One bracket has to hold a finned heater block and its cooling fan behind a vertical wall. The trap's tube runs straight back from the wall along y; x = 0 and z = 0 are its axis, and y = 0 is the wall's rear face. Sizes in mm.

- Wall: two M4 screws come through from behind at x 15, z −9 and +7, and also hold a part on the front. The tube passes a 12 hole on the axis, which must stay open.
- Block: x −20 to 18, z −16 to 8, 66 long, centred at y 93.5, with fins downwards. Ceramic spacers on its right end at x 32; M4 screws pass them at y 73.5 and 113.5, z 1.
- Fan: 40 square, 10 thick, M3 inserts on a 32 square. It blows up into the fins.

The block reaches 240 °C when baked and weighs about 0.2 kg with its fittings. We build 120 a year.

The load is only about 2 N, so the work lies in joining three planes: wall, spacers and fan. One sheet of 1.5 mm 5052 aluminium, laser cut and bent twice, does it.

An upright web stands at the spacers' ends and runs back to the far end of the block. Its front edge turns in as a lug against the wall, with two 4.5 mm holes for the shared screws. The lug stops 1 mm short of the tube's hole. The web's lower edge turns under the block as a 46 mm wide seat for the fan.

The seat has a 38 mm opening and four 3.4 mm holes, and the fan hangs beneath it. There are 11.5 mm between seat and fins, so the air can spread and the plastic fan keeps its distance from the hot block. The web runs on past both ends of the seat's bend. There it begins 1.6 mm above that bend, as does the lug, so that the seat can be folded without tearing.

The part in FreeCAD (millimetres):

```python
"""Water trap bracket. The two shared screws hold it on the wall's rear face.

The brief's origin, where the tube's axis meets that face, lies here at (797, -158.48, 357); the axes point the same way."""

import math
import FreeCAD as App
import Part
from FreeCAD import Vector

T, R = 1.52, 1.6  # the sheet's thickness and inner bend radius
K = T + R
RELIEF = 1.6
CLEAR = {3: 3.4, 4: 4.5, 5: 5.5, 6: 6.6}
SPACER_L = 16
SPACER_SEAT = 2
SPACER_GAP = SPACER_L - SPACER_SEAT
BAY_Y = -160
PURGE_AT = (812, 340)
PURGE_LEGS = (-15, 15)
PURGE_SCREWS = [(0, 8), (0, 24)]
PURGE_PORT = (PURGE_LEGS[0], 17)
PURGE_PORT_HOLE = 12
DRIER_AT = (PURGE_AT[0] + PURGE_PORT[0], -65, PURGE_AT[1] + PURGE_PORT[1])
DRIER_X = (-20, 18)
DRIER_L = 66
DRIER_SCREWS = [(-20, 1), (20, 1)]
DRIER_WEB_X, DRIER_WEB_TOP, DRIER_FAN_Z = DRIER_AT[0] + DRIER_X[1] + SPACER_GAP + T, DRIER_AT[2] + 15, DRIER_AT[2] - 29
SMALL_FAN_PITCH = 32
SMALL_FAN_HOLE = 38
SMALL_FAN_SEAT = 46


def about(centre, points):
    return [(centre[0] + u, centre[1] + v) for u, v in points]


def square(side):
    return [(u * side / 2, v * side / 2) for u in (-1, 1) for v in (-1, 1)]


def span(middle, length):
    return middle - length / 2, middle + length / 2


def folded(start, corner, end, along):
    """Sheet extruded by along, bent square at the corner; the three points lie on the face that is outside the bend."""
    u = (start - corner).normalize()
    v = (end - corner).normalize()
    centre = corner + (u + v) * K
    middle = (u + v) * math.sqrt(0.5)
    outline = [
        Part.LineSegment(start, centre - v * K),
        Part.Arc(centre - v * K, centre - middle * K, centre - u * K),
        Part.LineSegment(centre - u * K, end),
        Part.LineSegment(end, end + u * T),
        Part.LineSegment(end + u * T, centre - u * R),
        Part.Arc(centre - u * R, centre - middle * R, centre - v * R),
        Part.LineSegment(centre - v * R, start + v * T),
        Part.LineSegment(start + v * T, start),
    ]
    return Part.Face(Part.Wire([c.toShape() for c in outline])).extrude(along)


def holes(places, way, d):
    """Cylinders through the sheet, from places on its one face along way."""
    return [Part.makeCylinder(d / 2, T, p, way) for p in places]


(x, y, _), back = DRIER_AT, BAY_Y + T

PURGE_FIX = [Vector(u, back, v) for u, v in about(PURGE_AT, PURGE_SCREWS)]
DRIER_FIX = [Vector(DRIER_WEB_X - T, u, v) for u, v in about(DRIER_AT[1:], DRIER_SCREWS)]
DRIER_FAN_FIX = [Vector(u, v, DRIER_FAN_Z) for u, v in about(DRIER_AT[:2], square(SMALL_FAN_PITCH))]

low = DRIER_FAN_Z + K + RELIEF
wall = folded(
    Vector(x + PURGE_PORT_HOLE / 2 + 1, back, low),
    Vector(DRIER_WEB_X, back, low),
    Vector(DRIER_WEB_X, y + DRIER_L / 2, low),
    Vector(0, 0, DRIER_WEB_TOP - low),
)
near, far = span(y, SMALL_FAN_SEAT)
seat = folded(
    Vector(x - SMALL_FAN_SEAT / 2, near, DRIER_FAN_Z),
    Vector(DRIER_WEB_X, near, DRIER_FAN_Z),
    Vector(DRIER_WEB_X, near, DRIER_WEB_TOP),
    Vector(0, far - near, 0),
)
bracket = wall.fuse(seat).removeSplitter()

cutters = holes(PURGE_FIX, Vector(0, 1, 0), CLEAR[4])
cutters += holes(DRIER_FIX, Vector(1, 0, 0), CLEAR[4])
cutters += holes([Vector(x, y, DRIER_FAN_Z)], Vector(0, 0, 1), SMALL_FAN_HOLE)
cutters += holes(DRIER_FAN_FIX, Vector(0, 0, 1), CLEAR[3])

result = bracket.cut(cutters).removeSplitter()
Part.show(result)
```
